- Turns the rotation of a pump shaft into a 5 mm stroke of a connecting rod.
- Slides onto a 17 mm shaft after the rod is already in the housing, and must be fixed there.
- Carries a ball bearing of 25 × 47 × 12 mm, inner ring 32 mm outside. Datum: the bearing's middle plane.
- The shaft has a 3.5 mm conical dimple 14 mm from the datum, square to the throw, to set place and phase.
- The next part on the shaft starts 20 mm from the datum.
- Rod force: 171 N, reversing its torque twice a turn at 2,700 rpm.
- 6,000 a year.

Half the stroke gives a throw of 2.5 mm. The shaft's bore is therefore 2.5 mm off the centre of the bearing seat, and at the thin side 12.5 − 2.5 − 8.5 = 1.5 mm of steel remains. That is too thin for a screw, so I add a 31 mm hub beside the seat. It also forms the bearing's shoulder and touches only the inner ring.

The greatest torque is 171 N × 2.5 mm = 0.43 N m, and it reverses. One M5 cone-point screw enters the dimple and fixes place and phase. A second M5 screw, along the throw, presses the shaft against the bore and takes up the play.

Free-cutting steel turns and taps quickly. The bore is reamed, and the bearing seat is ground for a press fit. The hub ends 19 mm from the datum, 1 mm clear of the next part.

The model, in CadQuery:

```python
"""Eccentric."""

import cadquery as cq

throw = 2.5
shaft_d = 17
k5 = 0.01
rod_bearing = (25, 32, 47, 12)
hub_d = 31
hub_l = 13
hub_screw = 14

seat_r, seat_l = (rod_bearing[0] + k5) / 2, rod_bearing[3] / 2
eccentric_profile = [
    (0, -seat_l),
    (seat_r - 0.5, -seat_l),
    (seat_r, -seat_l + 0.5),
    (seat_r, seat_l),
    (hub_d / 2, seat_l),
    (hub_d / 2, seat_l + hub_l - 0.5),
    (hub_d / 2 - 0.5, seat_l + hub_l),
    (0, seat_l + hub_l),
]

collar = (
    cq.Workplane("XZ")
    .polyline(eccentric_profile)
    .close()
    .revolve(360, (0, 0, 0), (0, 1, 0))
)

bore = (
    cq.Workplane("XY", origin=(-throw, 0, -seat_l))
    .circle(shaft_d / 2)
    .extrude(2 * seat_l + hub_l)
)
collar = collar.cut(bore)

for plane in ("XZ", "YZ"):  # one square to the throw, one along it
    screw = cq.Workplane(plane, origin=(-throw, 0, hub_screw)).circle(2.5).extrude(25)
    collar = collar.cut(screw)

result = collar
```
